A spraying head's pedestal is split on its upright midplane round a tilt motor. You design the +y half. Datum: middle of the foot, x forward.

- Foot: tapping screws 3.5 x 16 come up through an 8 mm flange at (-30, 27) and (-15, 9).
- Motor: 40 wide, 58 long, 33 thick across the split, corners of radius 8. Its 8 mm shaft is at height 112, 15 below its top. A 31.5 can hangs down to height 25. Four M4 countersunk screws enter from +y at x ±13, heights 90 and 119.
- Other half: 3.5 mm screws at x ±25, height 85.

Above height 90 the barrel's cheeks pass at y 21, and its cone 26 from the shaft. Raised fully, its drum passes x -38 at height 80 and -41 at 74.

The clutch slips at 6 N m. Rain gets in. 80 a year.

The half has to be a box below and a fitted motor seat above, in one piece. Powder printing in PA12 makes that without tools at 80 a year.

- Box: 73 mm long, 48.5 mm deep and 80 mm high, with 3 mm walls round the motor's can. The floor is 10 mm, since the foot screws bite 8 mm into it. A 5 mm hole drains it.
- The top edges are chamfered 6 mm, which keeps the rear one about 4 mm from the raised drum.
- Tower: 20 mm deep, 1 mm short of the cheeks, with a head of radius 25 mm under the cone.
- Motor pocket: 40.8 mm wide and 16.5 mm deep, half the motor's thickness. Its sides stand 0.4 mm off the motor, so the four countersunk screws take the 6 N m. They sit 19.5 mm from their common middle, which makes 6000 / (4 x 19.5) = 77 N each. The 3.5 mm left outside hold the countersinks.
- The shaft passes through a 10 mm hole, and the joint screws through 3.9 mm holes.

The model, in CadQuery:

```python
"""Pedestal left."""

import math
import cadquery as cq

CLEAR = {3: 3.4, 4: 4.5, 5: 5.5, 6: 6.6, 8: 9, 10: 11, 12: 13.5}  # ISO 273 clearance holes
TAPPING, TAPPING_PILOT = 3.5, 2.7  # screws for plastics
TILT_MOTOR = dict(end=15, corner=8, holes=[(x, y) for x in (-22, 7) for y in (-13, 13)])
WORM_L = 58
WORM_W = 40
WORM_H = 33
WORM_SHAFT = 8
PAN_HUB_SCREWS = [(14, 27), (29, 9)]  # under the pedestal
PEDESTAL_L, PEDESTAL_W, PEDESTAL_H, PEDESTAL_FLOOR, TOWER_R, TOWER_W = 73, 97, 80, 10, 25, 40
PEDESTAL_AHEAD = 44
PEDESTAL_DRAIN = (-26, 38)
TOWER_SCREWS = [(-25, 85), (25, 85)]
TILT_Z = 112
SHELL = 3


def eyed(eye, radius, corners):
    """A lug: straight sides from the corners, tangent to a round end."""

    def touch(corner, side):
        dx, dy = corner[0] - eye[0], corner[1] - eye[1]
        angle = math.atan2(dy, dx) + side * math.acos(radius / math.hypot(dx, dy))
        return eye[0] + radius * math.cos(angle), eye[1] + radius * math.sin(angle)

    first, last = touch(corners[0], -1), touch(corners[-1], 1)
    outline = cq.Workplane("XZ").moveTo(*first)
    for point in [*corners, last]:
        outline = outline.lineTo(*point)
    return outline.threePointArc((eye[0], eye[1] + radius), first).close()


half = (
    cq.Workplane("XY")
    .box(PEDESTAL_L, PEDESTAL_W / 2, PEDESTAL_H, centered=(True, False, False))
    .edges("|Y and >Z")
    .chamfer(6)
    .faces(">Y")
    .edges()
    .fillet(2)
)

foot = PEDESTAL_L / 2 - 6
tower = eyed((0, TILT_Z), TOWER_R, [(-foot, PEDESTAL_H), (foot, PEDESTAL_H)]).extrude(-TOWER_W / 2)
half = half.union(tower)

cavity = cq.Workplane("XY", origin=(0, 0, PEDESTAL_FLOOR)).box(
    PEDESTAL_L - 2 * SHELL,
    PEDESTAL_W / 2 - SHELL,
    PEDESTAL_H - 6 - PEDESTAL_FLOOR,
    centered=(True, False, False),
)
half = half.cut(cavity)

worm_top = TILT_Z + TILT_MOTOR["end"] + 0.4
worm = (
    cq.Workplane("XZ")
    .center(0, worm_top - (WORM_L + 20) / 2)
    .rect(WORM_W + 0.8, WORM_L + 20)
    .extrude(-WORM_H / 2)
    .edges("|Y")
    .fillet(TILT_MOTOR["corner"])
)
half = half.cut(worm)

half = half.cut(cq.Workplane("XZ").center(0, TILT_Z).circle(WORM_SHAFT / 2 + 1).extrude(-TOWER_W / 2))
half = half.cut(
    cq.Workplane("XY")
    .pushPoints([(x - PEDESTAL_AHEAD, y) for x, y in PAN_HUB_SCREWS])
    .circle(TAPPING_PILOT / 2)
    .extrude(PEDESTAL_FLOOR)
)
half = half.cut(cq.Workplane("XY").center(*PEDESTAL_DRAIN).circle(5 / 2).extrude(PEDESTAL_FLOOR + 1))
half = half.cut(
    cq.Workplane("XZ").pushPoints(TOWER_SCREWS).circle((TAPPING + 0.4) / 2).extrude(-TOWER_W / 2)
)

half = (
    half.copyWorkplane(cq.Workplane("ZX", origin=(0, TOWER_W / 2, 0)))
    .pushPoints([(TILT_Z + x, y) for x, y in TILT_MOTOR["holes"]])
    .cskHole(CLEAR[4], 9, 90, depth=6)
)

result = half
```
